This link joins a robot's shoulder to its elbow and stands on one side of both. Datum: the shoulder axis, on the plane of the two drives' output faces; the elbow axis is parallel, 290 mm away.

The shoulder drive has sixteen M4 on Ø77 and a Ø68 pilot, the elbow drive sixteen M3 on Ø62 and a Ø54 pilot. Both pilots are 2.8 mm high. In front of them a hub, Ø28 and Ø26, reaches 12 mm from the output face. Each bolt circle also has a dowel hole, Ø4 and Ø3, midway between two threads. Each pilot has a grease port, 25 and 21 mm from the axis and 45° round from the dowel, whose Ø8 pipe must pass through the link. A cable harness comes out of one hollow drive and enters the other, and must be covered yet easy to reach. On its way it is tied to two strips, each held by two M3 at 50 mm, and an M4 screw earths the link. The link also offers two spare M5 threads, one behind the other along its length, 67.5 and 76.5 mm beyond the elbow axis.

The shoulder drive gives 217 N m peak. When the base accelerates at its peak torque, the forearm twists the link with up to about 140 N m, and it must stay stiff.

At either end of travel the link has to meet a rubber block on the shoulder. The force acts 88 mm from the axis and 45 mm from the datum plane, on the drives' side, and the hit is 4.9 kN. Coolant mist; 800 a year.

Twist is the hard load, and the harness wants an open tray, which is weak in twist. I keep the tray for the wires and close the section beneath it: a 5 mm web between the hubs, cast over a sand core. By thin-wall formulas this makes the waist more than ten times as stiff.

Gravity die casting in A356 suits 800 a year and tolerates the core. The outline is a dog-bone with ends of 59 and 53 mm radius round the two drives and an 88 mm waist. The side walls are 7 mm, and their rim has twelve M4 threads for a cover.

The stop is a lug cast on the back, 22 × 28 mm at its root. The force acts 48 mm from there: 4,900 × 48 / (28 × 22² / 6) = 104 MPa, which heat-treated A356 bears. A thick pad inside the floor feeds the lug with metal as it freezes.

Both hubs are machined, 12 and 10 mm thick, so that the drives' axes stay parallel.

The model, in FreeCAD:

```python
"""Lower arm. The origin is on the shoulder axis (L), 84 mm from the brief's datum plane toward the drives, which lie on the +y side; the elbow axis (U) lies up z."""

import FreeCAD as App
import Part
from FreeCAD import Vector
from math import acos, asin, atan2, cos, degrees, hypot, radians, sin, tan

X, Y, Z = Vector(1, 0, 0), Vector(0, 1, 0), Vector(0, 0, 1)
ARM_LENGTH = 290
ARM_FACE = -84
DRAFT = 1.5
DIE_DRAFT = 2
STOCK = 2.5
LEAD_IN = 0.5
PITCH = {3: 0.5, 4: 0.7, 5: 0.8, 6: 1, 8: 1.25, 10: 1.5, 12: 1.75}
CLEAR = {3: 3.4, 4: 4.5, 5: 5.5, 6: 6.6}
DRILL_POINT = 140


class Reducer:
    """Hat-type strain wave gear with a crossed roller bearing. inner: bolt circle and count."""

    def __init__(self, spline, recess, screw, inner):
        self.spline, self.recess, self.screw, self.inner = spline, recess, screw, inner


class Drive:
    """A joint cartridge: hollow motor, brake and encoder behind a reducer. Grease goes in through its cap, in front of the teeth."""

    def __init__(self, gear, land, tube):
        self.gear = gear
        self.hub = tube + 6
        self.inlet = polar((land + 8 + gear.recess) // 4, INLET_ANGLE)


def polar(r, angle, centre=(0, 0)):
    return centre[0] + r * cos(radians(angle)), centre[1] + r * sin(radians(angle))


INLET_ANGLE = 45
SIZE_25 = Reducer(85, 68, 4, (77, 16))
SIZE_20 = Reducer(70, 54, 3, (62, 16))
LARGE = Drive(SIZE_25, 26, 22)
MEDIUM = Drive(SIZE_20, 24, 20)
SPIGOT = 3
DOWEL_LENGTH = {3: 8, 4: 10}
PIPE_HOLE = 8.5
TIE_SPAN = 50
ARM_LOW_R, ARM_TOP_R, ARM_WAIST, ARM_LOW_TAPER, ARM_TOP_TAPER = 59, 53, 44, 9.5, 6
ARM_BACK = -87
ARM_FLOOR = -96
ARM_RIM = -134
ARM_WALL = 7
ARM_SCREWS = [(hand * x, z) for x, z in ((36, -37), (45, 39), (37, 99), (37, 180), (43, 264), (19, 332)) for hand in (-1, 1)]
ARM_WAYS = [90 + hand * a for a in (135, 80, 90, 90, 96, 24) for hand in (1, -1)]  # from each screw to the rim
ARM_TIES, ARM_BOX, ARM_WEB = (68, 120), (48, 249), (-115.5, -120.5)  # a web closes the section between the hubs
ARM_LUG = (-13, 88)
ARM_LUG_SIZE = (22, 28, 72)
ARM_LUG_TIP = 94
ARM_FEED = (26, 35, 6)  # a pad inside the floor, through which the L hub feeds the lug as it freezes: width, from z, height
EAR_OUT, EAR_R, EAR_FACES, EAR_PAD, EAR_PITCH = 72, 13, (-88, -97), (9, 2), 9
ARM_EARTH = (-25, 216)


def bolts(circle):
    """A bolt circle (diameter, count) that straddles its axes."""
    d, count = circle
    return [polar(d / 2, (180 + 360 * k) / count) for k in range(count)]


def grid(wide, high, centre=(0, 0)):
    return [(centre[0] + a * wide / 2, centre[1] + b * high / 2) for a, b in ((-1, -1), (1, -1), (1, 1), (-1, 1))]


def on_y(y, points):
    return [Vector(x, y, z) for x, z in points]


def oblong(x0, x1, y0, y1, r=0):
    return [(x0, y0, r), (x1, y0, r), (x1, y1, r), (x0, y1, r)]


def bends(corners):
    """For each corner (x, y, radius) of an anticlockwise outline: its place, the ways in and out, and its radius."""
    places = [Vector(x, y, 0) for x, y, _ in corners]
    return [(p, (p - places[k - 1]).normalize(), (places[(k + 1) % len(places)] - p).normalize(), corners[k][2]) for k, p in enumerate(places)]


def inset(corners, by):
    moved = []
    for p, way_in, way_out, r in bends(corners):
        q = p + Z.cross(way_in + way_out) * (by / (1 + way_in.dot(way_out)))
        moved.append((q.x, q.y, r and max(r - (by if way_in.cross(way_out).z > 0 else -by), 1)))
    return moved


def outline(corners, y):
    """The wire at y round corners (x, z, radius). Arcs that touch share a centre and become one."""
    arcs = []
    for p, way_in, way_out, r in bends(corners):
        half = acos(way_in.dot(way_out)) / 2
        reach = r * tan(half)
        middle = p + (way_out - way_in).normalize() * (r / cos(half) - r)
        arcs.append([Vector(q.x, y, q.y) for q in (p - way_in * reach, middle, p + way_out * reach)])
    if (arcs[0][0] - arcs[-1][2]).Length < 1e-5:
        arcs = arcs[1:] + arcs[:1]
    joined = [arcs[0]]
    for arc in arcs[1:]:
        if (arc[0] - joined[-1][2]).Length < 1e-5:
            joined[-1] = [joined[-1][0], arc[0], arc[2]]
        else:
            joined.append(arc)
    edges = []
    for k, (start, middle, end) in enumerate(joined):
        edges.append(Part.makeLine(joined[k - 1][2], start))
        if (end - start).Length > 1e-5:
            edges.append(Part.Arc(start, middle, end).toShape())
    return Part.Wire(edges)


def drafted(corners, y0, y1, draft=DRAFT, edge=0):
    """A body that narrows from y0 to y1, with a radius on its far edges."""
    far = inset(corners, abs(y1 - y0) * tan(radians(draft)))
    body = Part.makeLoft([outline(corners, y0), outline(far, y1)], True, True)
    if edge:
        body = body.makeFillet(edge, [e for e in body.Edges if abs(e.CenterOfMass.y - y1) < 1e-3])
    return body


class Holes:
    """Like holes that open at the points toward out. kind: drill, tap, ream or spot (flat floor, milled or drilled) or seat (a fit, with a lead-in)."""

    def __init__(self, kind, d, depth, at, out):
        self.kind, self.d, self.depth, self.at, self.out = kind, d, depth, at, out
        pitch = PITCH.get(d, 0)
        self.drill_d = d - {"tap": pitch, "ream": 0.2}.get(kind, 0)
        self.drill_depth = depth + {"tap": 2 * pitch, "ream": 1}.get(kind, 0)
        self.tip = self.drill_depth + self.drill_d / 2 / tan(radians(DRILL_POINT / 2))

    def section(self):
        r, pilot = self.d / 2, self.drill_d / 2
        mouth = [(r + LEAD_IN, 0), (r, -LEAD_IN)] if self.kind == "seat" else [(r, 0)]
        floor = [(0, -self.depth)] if self.kind in ("spot", "seat") else [(0, -self.tip)]
        core = [(pilot, -self.depth), (pilot, -self.drill_depth)] if pilot < r else []
        return [(0, 0), *mouth, (r, -self.depth), *core, *floor]


def drill(part, *sets):
    for holes in sets:
        section = [Vector(0, -r, h) for r, h in holes.section()]
        tool = Part.Face(Part.makePolygon([*section, section[0]])).revolve(Vector(0, 0, 0), Z, 360)
        turn = App.Rotation(Z, holes.out)
        part = part.cut([tool.transformed(App.Placement(p, turn).toMatrix()) for p in holes.at])
    return part


def output_dowel(gear):
    return gear.inner[0] / 2, 0


def output_seat(drive, z, thickness):
    """What a link has for a reducer's output: a recess and a bore for the cap, a ring of holes, a dowel's hole and the grease inlet's."""
    gear = drive.gear

    def on_face(points, deep=0):
        return [Vector(-a, ARM_FACE - deep, z + b) for a, b in points]

    return [Holes("seat", gear.recess, SPIGOT, on_face([(0, 0)]), Y),
            Holes("spot", drive.hub + 1, thickness, on_face([(0, 0)], SPIGOT), Y),
            Holes("drill", PIPE_HOLE, thickness, on_face([drive.inlet], SPIGOT), Y),
            Holes("drill", CLEAR[gear.screw], thickness + 1, on_face(bolts(gear.inner)), Y),
            Holes("ream", gear.screw, DOWEL_LENGTH[gear.screw] / 2 + 0.5, on_face([output_dowel(gear)]), Y)]


def boss(place, way, r, reach=30):
    """The outline of the metal round a screw, which runs into the wall toward the angle way."""
    return [(*polar(hypot(x, y), way + degrees(atan2(y, x)), place), corner) for x, y, corner in oblong(-r, reach, -r, r, r)]


def hollow(corners, bosses, mouth_y, floor_y, edge):
    """The drafted room inside a shell, rounded into its bosses and its floor."""
    room = drafted(corners, mouth_y, floor_y, draft=DIE_DRAFT)
    room = room.cut([drafted(b, mouth_y, mouth_y + 1.1 * (floor_y - mouth_y), draft=-DIE_DRAFT) for b in bosses])
    mouth = min(room.Faces, key=lambda f: f.CenterOfMass.y).OuterWire
    sharp = []
    for v in mouth.Vertexes:
        ways = [e.tangentAt(u) for e in mouth.Edges for u in e.ParameterRange if (e.valueAt(u) - v.Point).Length < 0.01]
        if abs(ways[0].dot(ways[-1])) < 0.99:
            sharp.append(v.Point)
    steep = [e for e in room.Edges if abs(e.tangentAt(sum(e.ParameterRange) / 2).y) > 0.5]
    room = room.makeFillet(edge + 1, [e for e in steep if any((v.Point - p).Length < 0.01 for v in e.Vertexes for p in sharp)])
    floor = max(room.Faces, key=lambda f: f.CenterOfMass.y)
    return room.makeFillet(edge, floor.Edges)


def arm_end(r, taper):
    """The corner that rounds an end of the arm, and how far from that end's axis the waist begins."""
    return r * tan(radians(45 + taper / 2)), (r - ARM_WAIST * cos(radians(taper))) / sin(radians(taper))


(LOW_CORNER, LOW_WAIST), (TOP_CORNER, TOP_WAIST) = arm_end(ARM_LOW_R, ARM_LOW_TAPER), arm_end(ARM_TOP_R, ARM_TOP_TAPER)
ARM_HALF = [(LOW_CORNER, -ARM_LOW_R, ARM_LOW_R), (ARM_WAIST, LOW_WAIST, 200), (ARM_WAIST, ARM_LENGTH - TOP_WAIST, 200), (TOP_CORNER, ARM_LENGTH + ARM_TOP_R, ARM_TOP_R)]
ARM_OUTLINE = ARM_HALF + [(-x, z, r) for x, z, r in ARM_HALF[::-1]]
ARM_HUBS = ((LARGE, 0, 12), (MEDIUM, ARM_LENGTH, 10))  # drive, place, thickness
ARM_PADS, HUB_SPOT = ARM_WEB[1] - 3.5, 14 + ARM_FEED[2]  # the seats of the hubs' screws are milled down through the feed pad
ARM_TIE_HOLES = [(x * TIE_SPAN / 2, z) for z in ARM_TIES for x in (-1, 1)]
ARM_EARTH_HOLE = Holes("tap", 4, 10, on_y(ARM_PADS, [ARM_EARTH]), -Y)
ARM_MARKS = [Holes("drill", 2, 1.5, [Vector(r, ARM_FLOOR, z)], X) for r, z in ((ARM_LOW_R, 0), (ARM_TOP_R, ARM_LENGTH))]  # zero marks: with a joint at zero, its mark is beside a pin in the drive's flange
ARM_HOLES = [
    *(Holes("spot", drive.gear.spline + 20, STOCK, on_y(ARM_FACE + STOCK, [(0, z)]), Y) for drive, z, _ in ARM_HUBS),
    *(holes for drive, z, thick in ARM_HUBS for holes in output_seat(drive, z, thick)),
    *(Holes("spot", drive.gear.spline + 2, HUB_SPOT - thick, on_y(ARM_FACE - HUB_SPOT, [(0, z)]), -Y) for drive, z, thick in ARM_HUBS),
    Holes("spot", 16, 2, on_y(ARM_PADS - 2, [*ARM_TIE_HOLES, ARM_EARTH]), -Y),
    Holes("tap", 3, 9.5, on_y(ARM_PADS, ARM_TIE_HOLES), -Y), ARM_EARTH_HOLE,
    Holes("tap", 5, 13, on_y(EAR_FACES[0], [(0, ARM_LENGTH + EAR_OUT + z * EAR_PITCH / 2) for z in (-1, 1)]), Y),
    Holes("tap", 4, 10, on_y(ARM_RIM, ARM_SCREWS), -Y)]


def arm_room():
    rim, floor, (wide, start, high) = ARM_RIM - STOCK, ARM_FLOOR - 1.5, ARM_FEED
    room = hollow(inset(ARM_OUTLINE, ARM_WALL), [boss(*screw, 6) for screw in zip(ARM_SCREWS, ARM_WAYS)], rim, floor, 3)
    feed = oblong(ARM_LUG[0] - wide / 2, ARM_LUG[0] + wide / 2, start, ARM_LUG[1], 6)
    return room.cut(drafted(feed, floor, floor - high, draft=10, edge=2))


def ear_outline():
    """The ear above the U hub, without its pad."""
    r = ARM_TOP_R - 3
    lean = degrees(asin((r - EAR_R) / EAR_OUT))
    return [(*polar(r, lean, (0, ARM_LENGTH)), 0), (0, ARM_LENGTH + r / sin(radians(lean)), EAR_R), (*polar(r, 180 - lean, (0, ARM_LENGTH)), 0)]


def lower_arm_casting():
    rim = ARM_RIM - STOCK
    room = arm_room()
    room = room.cut(drafted(oblong(-ARM_LOW_R, ARM_LOW_R, *ARM_BOX), *ARM_WEB, draft=10))
    room = room.cut([drafted(boss(p, 180 * (p[0] < 0), 6.5), ARM_WEB[1], ARM_WEB[1] - 5, draft=10) for p in (*ARM_TIE_HOLES, ARM_EARTH)])

    arm = drafted(ARM_OUTLINE, rim, ARM_BACK, edge=5)
    arm = arm.fuse(drafted(ear_outline(), EAR_FACES[1], EAR_FACES[0], draft=DIE_DRAFT))
    half, top = EAR_PAD[0], ARM_LENGTH + EAR_OUT + EAR_R - 2
    pad = outline([(-half - 2, top - 36, 0), (half + 2, top - 36, 0), (half, top, half), (-half, top, half)], EAR_FACES[1])
    arm = arm.fuse(Part.Face(pad).extrude(Vector(0, -EAR_PAD[1], 0)))
    arm = arm.cut(room)

    root, long = [(*p, 3) for p in grid(*ARM_LUG_SIZE[:2], ARM_LUG)], ARM_LUG_SIZE[2]
    tip = [(x, min(z, ARM_LUG_TIP), 3) for x, z, _ in inset(root, long * tan(radians(DIE_DRAFT)))]
    arm = arm.fuse(Part.makeLoft([outline(root, ARM_BACK), outline(tip, ARM_BACK + long)], True, True))
    back = [f for f in arm.Faces if isinstance(f.Surface, Part.Plane) and abs(f.CenterOfMass.y - ARM_BACK) < 0.1][0]
    foot = min(back.Wires, key=lambda w: w.BoundBox.DiagonalLength)
    arm = arm.makeFillet(2.5, foot.Edges)

    high = ARM_FACE + STOCK - ARM_BACK
    for drive, z, _ in ARM_HUBS:
        r = drive.gear.spline / 2 + 9
        arm = arm.fuse(Part.makeCone(r, r - high * tan(radians(10)), high, Vector(0, ARM_BACK, z), Y))
    return arm


arm = lower_arm_casting()
arm = arm.cut(Part.makeBox(200, 10, 500, Vector(-100, ARM_RIM - 10, -100)))
arm = drill(arm, *ARM_HOLES, *ARM_MARKS)

result = arm
Part.show(result)
```
